In a foam scrap crusher, a cleated belt drops offcuts in front of a toothed rotor, and this part must keep the rotor from sweeping them back under the belt. Measured from the rotor's axis, which lies 110 mm above the box's steel floor, the teeth reach out 95 mm; the belt's end drum has its axis 180 mm upstream and 160 mm above the floor, and its cleats pass at a radius of 75 mm. The steel box is 1,620 mm wide inside, the load is only loose foam pushed along at 96 rpm, and 40 are needed a year.

Teeth and cleats leave a space of 180 - 95 - 75 = 10 mm, so the barrier has to be thin and straight. I use a flat 3 mm sheet of S235, laser-cut, which can be welded to the floor and both walls of the box. It stands with 3 mm to the teeth and 4 mm to the cleats.

It is 1,620 long, the full inside width, so no scrap gets round its ends. It is 160 high: its top edge lies level with the drum's axis, where the belt comes closest and the gap is smallest. Any higher, it would start to stand in the way of scrap coming off the belt.

Foam alone loads it, so it needs no fold or rib. The corners are rounded by only 1 mm, to leave no holes where floor and walls meet.

CAD program (OpenSCAD, mm):

```openscad
// Counter plate, drawn lying flat: X runs across the box, Y up and Z toward the rotor.
//
// The origin is the middle of the face toward the belt, 80 above the floor and 101 upstream of the rotor's axis.

$fn = 96;

DRUM_Z = 200;
CRUSHER_Y = 810;
FLOOR_Z = 37;
SHEET_T = 3;
FLOOR_TOP = FLOOR_Z + SHEET_T;
COUNTER_PLATE = [2 * CRUSHER_Y, DRUM_Z - FLOOR_TOP, SHEET_T];

radius = 1;

module plate(size, radius = 4) {
    linear_extrude(size[2])
        offset(r = radius)
            square([size[0] - 2 * radius, size[1] - 2 * radius], center = true);
}

plate(COUNTER_PLATE, radius);
```
